Our scissor lift's cylinder pushes against two lugs on a 5 mm steel floor plate, and the plate is too thin to take that alone. Design the member that backs the lugs up and spreads their load.

Take the cylinder's foot pin as datum, 30 mm above the floor:
- The lugs are 12 mm thick and start 13 mm either side of the middle. Their upright back edges stand 23 mm behind the pin and are 30 mm high.
- The cylinder pushes with up to 12.5 kN, backwards and down. The downward share reaches 5.1 kN.
- The floor rests on two sills, whose inner edges are 260 mm either side of the middle.
- Outer arms move with their inner faces at 207 mm either side. The heads of their roller pins stand 4 mm further in and pass low over the floor. Keep 25 mm of finger room.
- Inner arms pass 52 mm above the floor at the lowest. The lift runs only inside a guarded area, and pins block it before work underneath.
- The floor ends 193 mm behind the pin.

The floor, the lugs and your member are steel, welded and painted as one. The sills are aluminium, and the arms are separate. Five a year.

A steel box section across the floor does this. It is welded to the plate and to the lugs' back edges, so it must be weldable: S235, like its neighbours.

The section is 60 × 30 × 3 mm, laid flat. Its 30 mm height matches the lugs' back edges, so they are backed right up to the pin's level, and the inner arms still pass 22 mm above it. That is less than the 25 mm a finger needs, so the lift must never run outside its guarded area, nor be reached into without its pins. The length is 354 mm, which leaves 30 mm to each outer arm and 26 mm to its pin head.

For bending, each lug brings 2,550 N at 19 mm from the middle. With support at 260 mm the moment is 2,550 × 241 = 615 N m. The tube's section modulus is about 4,640 mm³, so the downward share brings it some 132 MPa at the middle without any help from the plate. S235 yields at 235 MPa.

Between the tube's ends and the sills the plate works alone, with 2,550 × 83 = 212 N m. At least 220 mm of its length must share that. The backward share, 30 mm above the floor, also tips the lugs with up to 360 N m, so the whole foot is to be tested at full load.

The piece is only sawn to length. It has no holes.

The model, in build123d:

```python
"""Cylinder beam, about its own middle, which lies 53 mm behind the foot pin and 15 mm below it; x runs across the floor."""

from functools import cache
from build123d import *

X, Y, Z = Vector(1, 0, 0), Vector(0, 1, 0), Vector(0, 0, 1)
OUTER_Y, FINGER_GAP = 207, 30  # inside face of the outer arms, and the gap from the tube's ends to them
RAM_BEAM = (2 * (OUTER_Y - FINGER_GAP), 60, 30, 3)


def place(at=(0, 0, 0), x=None, z=Z):
    """A place whose own z and x axes point as given."""
    return Plane(origin=at, x_dir=x or (X if abs(z.X) < 0.5 else Y), z_dir=z).location


def spun(outline, mode=Mode.ADD):
    """Revolves an outline of (radius, z) points about z."""
    with BuildSketch(Plane.XZ) as half:
        Polygon(*outline, align=None)
    return revolve(half.sketch, Axis.Z, mode=mode)


@cache
def hole_shape(d, depth, screw, thread, through, sink, cone):
    steps = [(screw / 2, 0), (screw / 2, -thread), (d / 2, -thread)] if thread else [(d / 2, 0)]
    if sink:
        steps = [(sink[0] / 2, 0), (sink[0] / 2, -sink[1]), (d / 2, -sink[1])]
    if cone:
        steps = [(cone / 2, 0), (d / 2, (d - cone) / 2)]
    tip = [(0, -depth)] if through else [(0, -depth - 0.3 * d)]
    wall = steps[:2] if thread == depth else steps + [(d / 2, -depth)]
    with BuildPart() as hole:
        spun([(0, 0), *wall, *tip])
    return hole.part.solid()


def drill(holes):
    """Cuts a list of holes into the piece that is being built."""
    if holes:
        add([place(h.at, z=-h.way) * hole_shape(*h[2:9]) for h in holes], mode=Mode.SUBTRACT)


def box_tube(w, h, wall, length, holes=()):
    """Along x, w wide in y and h high."""
    with BuildPart() as tube:
        with BuildSketch(Plane.YZ):
            RectangleRounded(w, h, 1.5 * wall)
            RectangleRounded(w - 2 * wall, h - 2 * wall, wall / 2, mode=Mode.SUBTRACT)
        extrude(amount=length / 2, both=True)
        drill(holes)
    return tube.part


result = box_tube(*RAM_BEAM[1:], RAM_BEAM[0])
```
